This plate clamps the roots of a racing quadcopter's four arms up against the main plate, which supports them out to 38 mm from the craft's centre. Taking that centre as datum, with x sideways and y fore and aft, the 5 mm thick arms run out at 37.9 degrees to the x axis and are 18.5 mm wide at the root; eight M3 button screws at (±8, ±8) and (±23, ±23) mm pass up through plate and arms, with heads 5.7 mm across and 1.65 mm high. A motor lifting 17 N at 114 mm from the centre levers each root down with about 48 N near its inner screw, the ground lies 5.5 mm below the arms, every gram counts, and 600 plates are needed a year.

The plate has to spread eight screw heads over four arm roots and stay off the ground. I mill it from 7075-T6, 2 mm thick. With the heads beneath, that takes 3.65 of the 5.5 mm and leaves 1.85 mm clear.

The outline follows the arms to about 38 mm from the centre, level with the support above, and is waisted on all four sides, where there is no arm to hold.

Pockets 1.2 mm deep from below leave a 0.8 mm skin, so the upper face stays flat against the arms. Full thickness remains where the load runs: a boss 6.8 mm across round each screw, a 1.5 mm rim, and two diagonal ribs that join opposite outer screws. Under a head, 48 N on about 14 mm² is 3.4 MPa on top of the screw's own pull, so bearing is no concern.

The holes are 3.2 mm with 0.3 mm lead-ins below. There is also a 9 mm hole in the centre.

The part in CadQuery (millimetres):

```python
"""Brace plate."""

import math

import cadquery as cq

CORNERS = {"front left": (1, -1), "rear left": (1, 1), "rear right": (-1, 1), "front right": (-1, -1)}
BRACE_T = 2
M3_CLEAR = 3.2
ROOT_PITCHES = (16, 46)  # inner and outer arm screws
ROOT_SCREWS = [(a * pitch / 2, b * pitch / 2) for pitch in ROOT_PITCHES for a, b in CORNERS.values()]
MOUTH = 0.3
SKIN = 0.8
POCKET_R = 1.7
BOSS_R = 3.4
LOBE, WAIST = (34, 19, 8), (20, 0, 10)
BRACE_OUTLINE = [(0, -17, 10), (24, -28.5, 4), (LOBE[0], -LOBE[1], LOBE[2]), WAIST, LOBE, (24, 28.5, 4), (0, 17, 10)]
BRACE_RIM = 1.5
CENTRE_HOLE = 9


def rounded(corners):
    """A polygon with its own radius at each corner."""
    outline = cq.Wire.makePolygon([cq.Vector(x, y, 0) for x, y, _ in corners], close=True)
    for x, y, r in corners:
        corner = min(outline.Vertices(), key=lambda v: (v.Center() - cq.Vector(x, y, 0)).Length)
        outline = outline.fillet2D(r, [corner])
    return cq.Workplane(obj=outline).toPending()


def both_sides(half):
    return half + [(-x, y, r) for x, y, r in reversed(half) if x]


def rib(corner, width):
    """What a pocket cutter's centre keeps out of, to leave a rib from a corner to the opposite one."""
    x, y = corner
    d = width + 2 * POCKET_R
    return cq.Workplane().slot2D(2 * math.hypot(x, y) + d, d, math.degrees(math.atan2(y, x))).extrude(-1)


def collar(hole, width):
    """Likewise, to leave a collar round a hole at the origin."""
    return cq.Workplane().circle(hole / 2 + width + POCKET_R).extrude(-1)


def pockets(plan, rim, ribs, holes, depth):
    """What is milled from under a plate: all but its rim, its ribs and a boss round each hole."""
    reach = plan.offset2D(-rim - POCKET_R).extrude(-1, combine=False)
    for keep_out in ribs:
        reach = reach.cut(keep_out)
    reach = reach.cut(cq.Workplane().pushPoints(holes).circle(BOSS_R + POCKET_R).extrude(-1))
    return (
        reach.faces(">Z")
        .filter(lambda room: room.Area() > POCKET_R)
        .wires()
        .toPending()
        .offset2D(POCKET_R)
        .extrude(depth, combine=False)
    )


def brace_pockets():
    ribs = [rib(corner, BOSS_R) for corner in ROOT_SCREWS[4:6]] + [collar(CENTRE_HOLE, BRACE_RIM)]
    return pockets(rounded(both_sides(BRACE_OUTLINE)), BRACE_RIM, ribs, ROOT_SCREWS, BRACE_T - SKIN)


plate = (
    rounded(both_sides(BRACE_OUTLINE))
    .extrude(BRACE_T)
    .cut(brace_pockets())
    .faces("<Z")
    .workplane(origin=(0, 0, 0))
    .hole(CENTRE_HOLE)
    .pushPoints(ROOT_SCREWS)
    .cskHole(M3_CLEAR, M3_CLEAR + 2 * MOUTH, 90)
)

result = plate
```
